- Job: close the lower front of a bench-top chiller, from z 4 to 105, and carry its name plate (123 x 23 mm, rolled to 540 mm radius, at z 76).
- Datum: x from the middle, y forward from the rear, z from the bench.
- Housing line on the middle: y 303.4 at z 4, y 309.4 at z 105. It falls back 7.5 mm toward x ±90. The body is 169 wide at the foot, 171 at z 105.
- Side shells: M3 screws along x at y 292.5, z 100; their bosses end at x ±77.5. A front strip stands just above the top edge.
- Metal base: a tab 68 wide with its face at y 288 and its top at z 20.5. Screws come through it from inside at x ±26, z 14.
- Beside the tab the base's floor ends at y 284, top face z 5.5. The opening in front of it must be shut.
- IP20. Hands push on it.
- 3,000 a year.

A curved face, four fixing points and a closed floor are wanted in one piece, so I mould the panel in PC-ABS V0 with 3 mm walls. The mould opens forward.

The face has the housing's crown, about 90² / (2 x 7.5) = 540 mm in radius, so the rolled name plate lies flat against it. Below the plate is a field sunk by 3.5 mm.

No screw shows on the front. Near the top, two lugs about 4 mm thick reach back behind the shells' bosses and take M3 inserts. Their holes lie across the pull and need pins in the mould. At the foot, two 6 mm bosses meet the base's tab. Their 2.4 mm pilot holes are 8.6 mm deep, for thread-forming screws driven from inside.

A 1.5 mm sill runs back from the wall to y 284.5, half a millimetre from the edge of the base's floor. It shuts the opening there and is cut away round the tab.

The part in CadQuery (millimetres):

```python
"""Kick panel."""

from math import radians, tan
import cadquery as cq

X = cq.Vector(1, 0, 0)
Y = cq.Vector(0, 1, 0)
SIDES = (-1, 1)
WALL = 3
DRAFT = 1
BASE_Z = 4
FOOT_X = 84.5
RIM_X = 86
FRONT = [(302, -20), (309.5, 106), (293.5, 130), (293.5, 241), (316.5, 283), (316.5, 380)]
FRONT_CROWN = (7.5, 0, 7.5)
KICK_TOP = 105
LUG_X, LUG_T, LUG_W, PILOT, INSERT_D = 77.5, 4, 8.5, 2.4, 4
KICK_LUG = (292.5, 100)
FOOT_SCREW_Z = 14
SHEET = 1.5
DECK = BASE_Z + SHEET
BASE_X = FOOT_X - WALL
BASE_FRONT = 288
BASE_TAB = 34
KICK_SCREW_X = 26


def rod(at, way, d, length, draft=0):
    """A pin, boss or hole that narrows along its way by the draft."""
    if draft:
        return cq.Solid.makeCone(d / 2, d / 2 - length * tan(radians(draft)), length, cq.Vector(at), way)
    return cq.Solid.makeCylinder(d / 2, length, cq.Vector(at), way)


def pad(plane, w, h, r, length, draft=0):
    """A rounded rectangle that narrows from its plane by the draft."""
    less = length * tan(radians(draft))
    start = cq.Sketch().rect(w, h).vertices().fillet(r)
    end = cq.Sketch().rect(w - 2 * less, h - 2 * less).vertices().fillet(max(r - less, 0.5))
    return cq.Workplane(plane).placeSketch(start, end.moved(cq.Location(cq.Vector(0, 0, length)))).loft(ruled=True)


def lug(at, toward, length, width=LUG_W):
    """A drafted lug with a hole for an insert; it runs from behind a shell's screw boss toward its own piece."""
    way = X * -1 if at[0] > 0 else X
    origin = cq.Vector(at) + way * (LUG_T / 2 + 0.05) - toward * (width / 2)
    body = pad(cq.Plane(origin, X, toward), LUG_T - 0.1, width, 0.6, length, -0.55)
    return body.cut(rod(at, way, INSERT_D, LUG_T + 1))


def pilot(at, way, depth, d=PILOT):
    return rod(at, way, d, depth, 0.55)


def front(depth):
    outline = cq.Workplane("YZ").polyline([*FRONT, (-50, 380), (-50, -20)]).close()
    if depth:
        outline = outline.offset2D(-depth, "intersection")
    wire = outline.val()
    sections = [wire.moved(cq.Location(cq.Vector(x, -y, 0))) for x, y in zip((-90, 0, 90), FRONT_CROWN)]
    return cq.Workplane(obj=cq.Solid.makeLoft(sections))


def kick_face(depth):
    """The kick panel's face with its sunk field."""
    field = (
        cq.Workplane("XZ", origin=(0, 311 - depth, 0))
        .rect(2 * 71 + 1.8 * depth, 2 * 53 + 1.8 * depth)
        .workplane(offset=311 - 293)
        .rect(2 * 68 + 1.8 * depth, 2 * 48 + 1.8 * depth)
        .loft(ruled=True)
        .cut(front(depth + 3.5))
    )
    return front(depth).cut(field)


# a sill shuts the floor up to the base
behind = pad(cq.Plane((0, BASE_FRONT - 3.5, DECK + 0.5), X, Y), 2 * BASE_X - 3, 1.5, 0.6, 18, -0.55)
for s in SIDES:
    behind = behind.union(lug((s * LUG_X, *KICK_LUG), Y, 18))
    behind = behind.union(rod((s * KICK_SCREW_X, BASE_FRONT, FOOT_SCREW_Z), Y, 6, 16, -DRAFT))
behind = behind.cut(
    pad(cq.Plane((0, BASE_FRONT + 0.5, DECK), X, Y * -1), 2 * BASE_TAB + 1, 6, 0.6, 5, -DRAFT)
).intersect(kick_face(WALL / 2))

panel = (
    cq.Workplane("XZ", origin=(0, 315, 0))
    .polyline([(-BASE_X, BASE_Z), (BASE_X, BASE_Z), (RIM_X - 0.3, KICK_TOP), (0.3 - RIM_X, KICK_TOP)])
    .close()
    .extrude(30)
    .edges("|Y")
    .fillet(2)
    .intersect(kick_face(0))
    .cut(kick_face(WALL))
    .union(behind)
)
for s in SIDES:
    panel = panel.cut(pilot((s * KICK_SCREW_X, BASE_FRONT, FOOT_SCREW_Z), Y, 8.6))

result = panel
```
